The last bellows on each digit of a rehabilitation glove has an open front end, which this piece must close for good. A wire ring of 8.6 mm bore grips the bellows' neck; call its plane x = 0, with x toward the fingertip. The ring is sprung on from above, once this piece is in. The neck has a bore of 7.4 mm and a wall of 0.6 mm. Ahead of the ring it widens, outside between x = 0.5 and 1.2 and inside between 0.86 and 1.56, to a cuff of 9.8 mm bore, which ends at x = 3.6; behind, the folds begin at x = -0.7. Air reaches 0.12 N/mm² and changes to a vacuum of 0.06 with every stroke. The piece sits on a fingertip that brushes against clothes and objects, and it must never shoot off. A year's need is 100,000.

"Never shoot off" decides the shape: the piece is held even if its cement fails. A barb of 8.7 mm snaps in behind the neck. With the neck's wall around it that makes 9.9 mm, and the wire ring is only 8.6 mm wide.

The seal is cement between the cuff and a 9.7 mm land, 0.05 mm thick a side. Air pushes with π/4 x 9.7² x 0.12 = 9 N, a light load for a bond all round. The 7.9 mm stem stretches the neck and so centres the cuff.

Outside, a low dome ends at x = 4.9, with little to catch on clothes.

It is ABS, injection moulded. A blind bore, 4.4 to 5 mm, takes out the thick middle and leaves an end wall of 1.8 mm. One core pin forms it from the bellows' side.

The model, in build123d:

```python
"""Tip plug. Zero at the last ring."""

from build123d import *

NECK_D = 8.6
SKIN = 0.6
COLLAR_D = 11
CUFF_STEP = (0.5, 1.2)
CUFF_END = 3.6
STRETCH = 0.5  # a spigot is so much thicker than the neck that it goes into
BOND_LINE = 0.05  # a side: the room for cement between a cuff and its land
SPIGOT_BARB, SPIGOT_TIP = (1.6, 8.7), (2.8, 7.1)  # from the ring, and across: the barb that snaps in behind a neck, and its lead-in
LINK_BORE = (4.4, 5)  # at the core pin's tip and at the mouth


def turned(profile):
    """A round body about X, from points (x, diameter)."""
    with BuildPart() as body:
        with BuildSketch():
            Polygon(*[(x, d / 2) for x, d in profile], align=None)
        revolve(axis=Axis.X)
    return body.part


def spigot(ring, way):
    """The end that takes a bellows at the ring x = ring, from the land under the cuff to its tip. The cuff is cemented all round to land and step,
    which seals it. The stem stretches the neck, which centres the cuff and keeps the cement out of the folds; the step stops it as the barb
    snaps in behind the neck. Barb and wall together are too thick to come back through the wire ring"""
    land, stem = COLLAR_D - 2 * (SKIN + BOND_LINE), NECK_D - 2 * SKIN + STRETCH
    (at, crest), step = SPIGOT_BARB, [x + 0.9 * SKIN for x in CUFF_STEP]
    profile = [(-CUFF_END, land), (-step[1], land), (-step[0], stem), (at - 0.3, stem), (at, crest), (at + 0.2, crest), SPIGOT_TIP]
    return [(ring + way * x, d) for x, d in profile]


def tip_plug_bore():
    return [(CUFF_END - 0.5, 0), (CUFF_END - 0.5, LINK_BORE[0]), (-SPIGOT_TIP[0], LINK_BORE[1])]


dome = [(CUFF_END + 0.7, COLLAR_D - 1.4), (CUFF_END + 1.2, COLLAR_D - 4.6), (CUFF_END + 1.3, 0)]

result = turned(spigot(0, -1)[::-1] + dome + tip_plug_bore())
```
